Please design the plug end of a drone's removable arm; 120 are needed yearly. Zero is the joint face, plus is outward.

Inboard, it enters a 33 mm bore, 29 mm deep. On the bore's axis the mating insert's nose, 28 mm across, stands from -29 to -15.5 mm. It seats on a face around that bore, from which a 3 mm dowel stands out 3.5 mm, 19.2 mm below the axis.

A union nut pulls it home. The nut's M46 × 1.5 thread leaves 44.4 mm clear, its shoulder bears at +6 mm, and its collar, bored 41.3 mm, ends at +13 mm.

Outboard, a 38 mm tube starts at +10 mm and is bonded in, with a 3 mm pin, 6 mm long, through one wall at +43 mm, level with the axis.

A contact insert, 29.9 mm across and 10 mm thick, has its outer face at -5 mm, and its cables run on into the tube. Plugging in pushes the insert outward.

Rotors lift with 186 N at +348 mm.

The load is bending: 186 × 0.348 = 65 N m at the face. A long pilot takes what the clamped faces don't, so I make it 28 mm long and 32.94 mm across, 0.06 mm under its bore.

The flange is 44 mm across, just small enough to pass through the nut's thread, and 6 mm thick to meet its shoulder. A 3.1 mm blind hole, 4 mm deep, takes the dowel.

Behind it the body is 41 mm, for the nut's collar. Its 38.3 mm socket holds 49 mm of tube with 0.15 mm of glue all round, some π × 38 × 49 = 5,850 mm² of bond. The wall there is 1.35 mm and sees about 39 MPa.

Inside the pilot a 30 mm bore clears the nose and ends in a 28 mm step, so the insert pushes against metal when the contacts mate.

I turn it from 7075 bar, with pilot and flange face cut together so that the arm sits square.

CAD program (CadQuery, mm):

```python
"""Arm spigot. z = 0 is the pilot's inboard end, so the joint face is z = 28; +z is outward and +x is down."""

import cadquery as cq

BREAK = 0.5  # lead-in chamfers

TUBE_D = 38
BOND = 0.3
JOINT_R = 397
DOWEL_PLAY = 0.03
BOND_PIN_R = (330, 440)
JOINT_BORE = 33
PILOT_L = 28
SPIGOT_D = 41
SPIGOT_FROM = JOINT_R - PILOT_L
SPIGOT_OUT, SPIGOT_IN = [(JOINT_BORE - 0.06, PILOT_L), (44, 6), (SPIGOT_D, 53)], [(30, 23), (28, 10), (35, 5), (TUBE_D + BOND, 49)]
KEY_D, KEY_L, KEY_R, KEY_SUNK = 3, 10, 19.2, 6.5  # dowel that clocks the arm


def stepped(steps, inside=False):
    """Points (radius, z) along turned steps, with a lead-in at both ends."""
    points, z, lead = [], 0, 0.3 if inside else -BREAK
    for d, length in steps:
        points += [(d / 2, z), (d / 2, z + length)]
        z += length
    (first, _), (last, _) = points[0], points[-1]
    return [(first + lead, 0), (first, abs(lead)), *points[1:-1], (last, z - abs(lead)), (last + lead, z)]


def cross_hole(d, z):
    """A hole from the z axis outward along +y, through one wall."""
    return cq.Workplane("XZ", origin=(0, 0, z)).circle(d / 2).extrude(-SPIGOT_D)


spigot = (
    cq.Workplane("XZ")
    .polyline(stepped(SPIGOT_OUT) + stepped(SPIGOT_IN, True)[::-1])
    .close()
    .revolve(360, (0, 0), (0, 1))
)
key_hole = (
    cq.Workplane("XY", origin=(KEY_R, 0, PILOT_L))
    .circle(KEY_D / 2 + 0.05)
    .extrude(KEY_L - KEY_SUNK + 0.5)
)
spigot = spigot.cut(key_hole).cut(cross_hole(KEY_D + DOWEL_PLAY, BOND_PIN_R[1] - SPIGOT_FROM))

result = spigot
```
